- Ties the end plate of a welded track frame to the frame's side, where a buffer post pushes on the plate.
- Datum: the corner line where the flat side web meets the end plate at 90°. A weld bead runs along this corner.
- Lies level, and is welded to both faces.
- The end plate reaches 146 mm out from the web. The buffer's axis is 115 mm out.
- The lowest one sits with its middle 14 mm above the frame's underside, where the web's edge is rounded to 10 mm.
- Worst load: half of a 31 kN buffer blow, pushing the end plate away from the frame, or 1.8 kN m about the web.
- 960 a year.

A blow on the buffer tries to peel the end plate off the frame, and a flat triangle in the plane of that force is the stiffest cheap answer. It runs 150 mm along the web and 140 mm out along the end plate, past the buffer's axis.

At the web line 140 × 6 mm is left beside the cut corner, so 1.8 kN m gives 1.8 × 10⁶ / 19,600 = 92 MPa in S355. At 6 mm thick, the lowest gusset also stays on the flat of the web, 1 mm above its rounded edge.

The inner corner is cut off by 10 mm to pass over the weld bead. The two tips end in 15 mm lands, because a sharp point would burn away in welding. It is laser-cut and needs no further shaping.

The model, in build123d:

```python
"""End gusset."""

from build123d import *

GUSSET_T = 6
END_GUSSET = (150, 140)
END_GUSSET_LAND = 15


def outline(points, plane=Plane.XY):
    """A sketch through corners (u, v) or (u, v, radius)."""
    turn = sum(a[0] * b[1] - b[0] * a[1] for a, b in zip(points, [*points[1:], points[0]]))
    with BuildSketch(plane) as sketch:
        Polygon(*[p[:2] for p in points[::1 if turn > 0 else -1]], align=None)
        for u, v, radius in (p for p in points if len(p) == 3):
            fillet(sketch.vertices().sort_by_distance((u, v, 0))[0], radius)
    return sketch.sketch


length, width = END_GUSSET
with BuildPart() as part:
    extrude(outline([(0, 10), (10, 0), (length, 0), (length, END_GUSSET_LAND), (END_GUSSET_LAND, width), (0, width)]), GUSSET_T / 2, both=True)

result = part.part
```
